- 300,000 a year, moulded in one straight pull.
- Lower jaw of a cable clamp: two bolts draw it up against two live, insulated cables.
- Measure from the centre of the closing face: x across the cables, y along, z as depth. Cables lie on rubber pads, 18 wide × 6.2 deep at x = 17, 16 × 6 at x = −17.
- M8 nuts, 13 across flats and 6.8 high, sit at x = 0, y = ±12.25, z = 22. Each pulls with 8.75 kN and must not turn at 15 N m.
- The fitter steadies this jaw with a 17 mm open spanner.
- Contact plates, 2.28 thick and 45 long, at y = ±5.25 and ±19.25; backs at z = 18 within x = ±8, falling to 12.5 at ±14.
- The pads belong to one rubber seal. Its plugs, 3.9 wide at y = 0 and ±12.25, and its boots, 5.2 wide round the ends of the contact plates, enter the jaw to z = 8.5 and are 0.25 oversize a side. The plug at y = 0 is split at x = −17, where a rib keys it.
- A spring 4.6 across stands at the centre, its foot at z = 17.5.
- The upper jaw's arms, which span x = −32 to 7, slide past both ends at y = ±26.2.
- Rain must not collect.

Holding the nuts and taking the spanner can be one feature: two hexagonal bosses, 17 mm across flats, that stand 12 mm out of the roof. Each nut goes in from outside, through a slightly wider lead, into a seat 4 mm deep and 13.15 mm across flats, where crush ribs hold it. It pulls on a floor of about 91 mm², so 8.75 kN makes 96 MPa, and more at first, as a standard nut's corners are chamfered. The nut will bed in there, which tests must show to be bearable.

PA6-GF30 insulates and is stiff enough to mould the jaw in one piece. Slots with 0.15 mm of play carry the contact plates on their backs. The end faces are at most 52.2 mm apart, so the arms pass with 0.1 mm or more at each end. A guide block stands out beside each arm and leaves it at least 0.7 mm. The spring's well is 5 mm wide at its floor and drains through a 2 mm hole. Every opening runs along the bolts, so no slides are needed.

CAD program (FreeCAD, mm):

```python
"""Lower body."""

import FreeCAD as App
import Part
from FreeCAD import Vector
from math import cos, radians, sin, tan

HALF_W = 28
LOWER_HALF_L = 26.1
FACE, EAVE, SEAT, CREST = 0.75, 8.5, 21, 22  # the crest is cut to a flat 17 wide, from which the nut bosses rise
DRAFT, FINE_DRAFT, END_LEAN, WALL, EDGE_R = 1, 0.6, 5, 3.5, 0.6
MAIN_X, TAP_X = 17, -17  # channels for HD 626 cores, 9.6 to 12.8 over the insulation
TROUGHS = {MAIN_X: (9, 6.2), TAP_X: (8, 6)}  # half width, depth
NOTCH_X, NOTCH_FLOOR, NOTCH_W = 14, 14, 6
BOLT_PITCH, BOLT_HOLE = 24.5, 8.4  # ISO 273 fine
BOLT_YS = (-BOLT_PITCH / 2, BOLT_PITCH / 2)
WELL_D, WELL_FLOOR, DRAIN_D = 5, 17.5, 2  # the spring's seat and guide between the bolts
CORE_W, CORE_START, CORE_END, KEY_W = 3.4, 8.5, 23.7, 2.5  # pockets under the pads; a rib across one of them keys the seal
SLIT_L = 13
SLIT_W = 2.4
LAND_W = 16  # between the troughs, where the empty halves meet
BOSS_AF, BOSS_TOP, NUT_SEAT = 17, 33, 22  # ISO 272 flats for a 17 mm spanner; a plain nut beds into each pocket's floor, as is usual
PLATE_Y = (26.2, 28.4)
ARM_X = 7
GUIDE_PLAY, GUIDE_W, GUIDE_FOOT, GUIDE_KNEE, GUIDE_TOP = 0.7, 4, 6, 10, 13
BLADE_T, BLADE_OFFSET, SLOT_PLAY = 2.28, 7, 0.15  # a blade on each side of each bolt, under the nut boss and clear of the notches
BLADE_YS = [y + side * BLADE_OFFSET for y in BOLT_YS for side in (-1, 1)]
BLADE_L = 45
BLADE_SHOULDER = 12.5
BLADE_BACK = 18
SLOT_W = BLADE_T + SLOT_PLAY + 2 * BLADE_BACK * tan(radians(FINE_DRAFT))  # at its mouth
BACK_W = 16
BLADE_CORNER = 3
BOOT_WALL, PLUG_TOP = 1.2, 8.5  # a rubber boot round each end of a blade enters the body
PLUG_LEAD = 0.4
HEX_AF = 13
SOCKET_AF = HEX_AF + 0.15  # takes ISO 4032 nuts
NUT_GRIP = 4  # depth of the nut's seat
NUT_RIB = (NUT_GRIP, 0.4, 0.6)


def slope(height):
    return height * tan(radians(FINE_DRAFT))


def prism(points, direction):
    return Part.Face(Part.makePolygon(points + points[:1])).extrude(direction)


def rectangle(x, y, z, length, width, radius=0):
    """A level outline centred on (x, y, z), with rounded corners if it has a radius."""
    a, b = length / 2 - radius, width / 2 - radius
    centers = [Vector(x + a, y + b, z), Vector(x - a, y + b, z), Vector(x - a, y - b, z), Vector(x + a, y - b, z)]
    if not radius:
        return Part.makePolygon(centers + centers[:1])
    arcs = [Part.makeCircle(radius, center, Vector(0, 0, 1), 90 * i, 90 * i + 90) for i, center in enumerate(centers)]
    edges = []
    for arc, following in zip(arcs, arcs[1:] + arcs[:1]):
        edges += [arc, Part.makeLine(arc.Vertexes[1].Point, following.Vertexes[0].Point)]
    return Part.Wire(edges)


def drafted_block(x, y, z, length, width, height, draft, radius=0):
    """A block that stands on a rectangle and narrows upward by the draft angle."""
    inset = height * tan(radians(draft))
    foot = rectangle(x, y, z, length, width, radius)
    top = rectangle(x, y, z + height, length - 2 * inset, width - 2 * inset, radius - inset if radius else 0)
    return Part.makeLoft([foot, top], True, True)


def slot(length, width, z):
    """A level outline with round ends, along the x axis."""
    r = width / 2
    a = length / 2 - r
    return Part.Wire([
        Part.Arc(Vector(a, -r, z), Vector(a + r, 0, z), Vector(a, r, z)).toShape(),
        Part.makeLine(Vector(a, r, z), Vector(-a, r, z)),
        Part.Arc(Vector(-a, r, z), Vector(-a - r, 0, z), Vector(-a, -r, z)).toShape(),
        Part.makeLine(Vector(-a, -r, z), Vector(a, -r, z)),
    ])


def drafted_hexagon(across_flats, y, z, height, inset=0):
    """A hexagonal prism with flats toward +x and -x; the inset moves each flat inward at the top."""
    wires = []
    for apothem, level in ((across_flats / 2, z), (across_flats / 2 - inset, z + height)):
        r = apothem / cos(radians(30))
        points = [Vector(r * cos(radians(a)), y + r * sin(radians(a)), level) for a in range(30, 390, 60)]
        wires.append(Part.makePolygon(points + points[:1]))
    return Part.makeLoft(wires, True, True)


def arch(x, half_width, foot, top):
    """A circular segment across the cables, standing on a drafted skirt that reaches below the seal plane."""
    left, right = x - half_width, x + half_width
    lean = (foot + 1) * tan(radians(DRAFT))
    y = -HALF_W
    curve = Part.Arc(Vector(left, y, foot), Vector(x, y, top), Vector(right, y, foot)).toShape()
    skirt = Part.makePolygon([Vector(right, y, foot), Vector(right - lean, y, -1), Vector(left + lean, y, -1), Vector(left, y, foot)])
    return Part.Face(Part.Wire([curve] + skirt.Edges)).extrude(Vector(0, 2 * HALF_W, 0))


def blade_back(play=0):
    """Corners of the blade's back, from the main end to the tap end."""
    end = BLADE_L / 2 + play
    half = [(end, BLADE_SHOULDER - BLADE_CORNER), (end - BLADE_CORNER, BLADE_SHOULDER), (NOTCH_X, BLADE_SHOULDER), (BACK_W / 2, BLADE_BACK)]
    return half + [(-x, z) for x, z in half[::-1]]


def pockets(spans, width, height):
    """Rounded pockets across the cables, one for each (first x, last x, y)."""
    return [drafted_block((start + end) / 2, y, 0, abs(end - start), width, height, FINE_DRAFT, 1) for start, end, y in spans]


def core_pockets():
    beside_bolts = [(side * CORE_START, side * CORE_END, y) for side in (-1, 1) for y in BOLT_YS]
    middle = [(CORE_START, CORE_END, 0), (-CORE_START, TAP_X + KEY_W / 2, 0), (TAP_X - KEY_W / 2, -CORE_END, 0)]
    return pockets(beside_bolts + middle, CORE_W, SEAT)


def boot_pockets():
    spans = [(side * CORE_START, side * (BLADE_L / 2 + BOOT_WALL), y) for side in (-1, 1) for y in BLADE_YS]
    return pockets(spans, BLADE_T + 2 * BOOT_WALL, PLUG_TOP + PLUG_LEAD)


def hex_socket(depth, rib_length, rib_height, sunk):
    """Room for a 13 mm hexagon that enters at z = 0; its crush ribs rise toward the floor."""
    socket = drafted_hexagon(SOCKET_AF, 0, 0, depth)
    rib = Part.makeCone(sunk + 0.1, sunk + rib_height, rib_length, Vector(SOCKET_AF / 2 + sunk, 0, depth - rib_length))
    return socket.cut([rib.rotated(Vector(0, 0, 0), Vector(0, 0, 1), angle) for angle in range(0, 360, 60)])


def jaw(half_length):
    """The jaw without its guide blocks and bosses: roof, notches, troughs, blade slots, core pockets and spring seat."""
    foot_y = half_length - (EAVE - FACE) * tan(radians(DRAFT))
    seat_y = half_length - (SEAT - EAVE) * tan(radians(END_LEAN))
    side_view = [(-foot_y, FACE), (foot_y, FACE), (half_length, EAVE), (seat_y, SEAT), (-seat_y, SEAT), (-half_length, EAVE)]
    body = prism([Vector(-HALF_W - 1, y, z) for y, z in side_view], Vector(2 * HALF_W + 2, 0, 0))
    body = body.common(arch(0, HALF_W, EAVE, CREST)).removeSplitter()
    body = body.makeFillet(EDGE_R, [e for e in body.Edges if e.CenterOfMass.z > EAVE + 1 and abs(e.CenterOfMass.y) > 1])

    # notches in both slopes of the roof
    body = body.cut([
        drafted_block(side * (NOTCH_X + HALF_W / 2), y, NOTCH_FLOOR, HALF_W, NOTCH_W, SEAT - NOTCH_FLOOR, -END_LEAN, EDGE_R)
        for side in (-1, 1) for y in (-BOLT_PITCH, 0, BOLT_PITCH)
    ])

    # troughs, and the land between them
    for x, (half_width, depth) in TROUGHS.items():
        ellipse = Part.Ellipse(Vector(x + half_width, -half_length, FACE), Vector(x, -half_length, depth), Vector(x, -half_length, FACE))
        body = body.cut(Part.Face(Part.Wire(ellipse.toShape())).extrude(Vector(0, 2 * half_length, 0)))
    land = Part.makeBox(LAND_W, 2 * half_length - 1, FACE, Vector(-LAND_W / 2, 0.5 - half_length, 0))
    body = body.fuse(land).removeSplitter()

    # core pockets follow the roof and step down under the middle notches
    roof = arch(0, HALF_W, EAVE - WALL, CREST - WALL)
    steps = [
        drafted_block(side * (NOTCH_X - 2 + HALF_W / 2), 0, NOTCH_FLOOR - WALL, HALF_W, NOTCH_W, SEAT - EAVE, -DRAFT)
        for side in (-1, 1)
    ]
    body = body.cut([pocket.common(roof).cut(steps) for pocket in core_pockets()])

    # blade slots, whose floors carry the blades' backs, widened for the seal's boots
    back = [(-HALF_W, 0), (HALF_W, 0)] + blade_back(SLOT_PLAY)
    blades = prism([Vector(x, -HALF_W, z) for x, z in back], Vector(0, 2 * HALF_W, 0))
    slot_l = BLADE_L + SLOT_PLAY + 2 * slope(BLADE_SHOULDER)
    body = body.cut([drafted_block(0, y, 0, slot_l, SLOT_W, SEAT, FINE_DRAFT).common(blades) for y in BLADE_YS])
    body = body.cut(boot_pockets())

    # spring seat
    grow = slope(WELL_FLOOR)
    well = Part.makeCone(WELL_D / 2 + grow, WELL_D / 2, WELL_FLOOR)
    slit = Part.makeLoft([slot(SLIT_L + 2 * grow, SLIT_W + 2 * grow, 0), slot(SLIT_L, SLIT_W, WELL_FLOOR)], True, True)
    return body.cut(well.fuse(slit).removeSplitter()).removeSplitter()


inner, root, front, lean = ARM_X + GUIDE_PLAY, LOWER_HALF_L - 1, PLATE_Y[1], 0.1
nut_seat = hex_socket(NUT_GRIP, *NUT_RIB)

# a guide block beside each arm of the upper body
guide = prism([Vector(inner + lean, 0, GUIDE_FOOT), Vector(inner + GUIDE_W, 0, EAVE), Vector(inner + GUIDE_W - lean, 0, GUIDE_TOP),
               Vector(inner + lean, 0, GUIDE_TOP), Vector(inner, 0, EAVE)], Vector(0, front, 0))
guide = guide.common(prism([Vector(0, root, FACE), Vector(0, front - lean, FACE), Vector(0, front, EAVE),
                            Vector(0, front - lean, GUIDE_KNEE), Vector(0, root, GUIDE_TOP)], Vector(HALF_W, 0, 0)))
body = jaw(LOWER_HALF_L).fuse([guide, guide.mirror(Vector(0, 0, 0), Vector(0, 1, 0))]).removeSplitter()

# bosses for the holding spanner, each with a nut seat behind a wider lead
boss_h = BOSS_TOP - SEAT + 2
body = body.fuse([drafted_hexagon(BOSS_AF, y, SEAT - 2, boss_h, slope(boss_h)) for y in BOLT_YS]).removeSplitter()
lead_h = BOSS_TOP - NUT_SEAT
body = body.cut([drafted_hexagon(SOCKET_AF + 0.2, y, NUT_SEAT + NUT_GRIP, lead_h, -slope(lead_h)) for y in BOLT_YS])
nut_seat = nut_seat.rotated(Vector(0, 0, 0), Vector(1, 0, 0), 180)
body = body.cut([nut_seat.translated(Vector(0, y, NUT_SEAT + NUT_GRIP)) for y in BOLT_YS])
holes = [Part.makeCone(BOLT_HOLE / 2 + slope(NUT_SEAT), BOLT_HOLE / 2, NUT_SEAT, Vector(0, y, 0)) for y in BOLT_YS]
holes.append(Part.makeCone(DRAIN_D / 2 + slope(NUT_SEAT), DRAIN_D / 2, NUT_SEAT))  # drains the spring's seat
body = body.cut(holes)

result = body.removeSplitter()
Part.show(result)
```
